A clinic couch has a handrail that stands outside its plastic side panel but must be carried by the steel frame behind. This piece bridges the space. It starts on the flat face of a 40 mm square tube with a 2 mm wall, at most 4 mm off the face's centre line. It ends 59 mm out, where a 20 mm round spacer with a 9 mm bore bears on it, and an M8 screw through the spacer enters it by 8.5 mm. A 250 N pull at the top of the rail, 525 mm above the lower of two fixings set 130 mm apart, puts up to 1,010 N of tension on the upper one. Each couch has four such fixings, which makes 800 a year, indoors and dry.

The 1,010 N tries to pull the piece off a thin tube, so I want a full ring of weld and a solid thread. A 20 mm round bar of S235 gives both. It matches the spacer's face, and leaves at least 6 mm of the tube's width on each side for the fillet.

The bar is sawn to 59 mm, so that the rail clamps steel against steel and never squeezes the panel. On the M8 thread's 36.6 mm² the load makes 28 MPa.

A 6.8 mm core hole runs right through, and M8 is tapped 25 mm deep from the free end. The screw uses only the first 8.5 mm, about one diameter. Tapping follows welding, so heat and spatter can't spoil the thread.

The model, in FreeCAD:

```python
"""Long boss."""

import FreeCAD as App
import Part
from FreeCAD import Vector

NZ = Vector(0, 0, -1)
PITCH = {3: 0.5, 4: 0.7, 5: 0.8, 6: 1, 8: 1.25, 10: 1.5, 12: 1.75}
SKIN = 3
BAND_Y = 312
TUBE = 40
RAIL_Y = 230
BOSS_D = 20
BOSS_TAP = 25
LONG_BOSS_L = BAND_Y - SKIN - RAIL_Y - TUBE / 2


def holes(shape, d, depth, along, *spots):
    """Holes that start at the spots and go along a direction."""
    return shape.cut([Part.makeCylinder(d / 2, depth, spot, along) for spot in spots])


def boss(d, length, thread, tapped):
    """A round boss that is welded on at z = 0 and tapped from its free end."""
    bore = round(thread - PITCH[thread], 1)
    p = Part.makeCylinder(d / 2, length)
    p = p.cut(Part.makeCylinder(bore / 2, length))
    return holes(p, thread, tapped, NZ, Vector(0, 0, length))


result = boss(BOSS_D, LONG_BOSS_L, 8, BOSS_TAP)
Part.show(result)
```
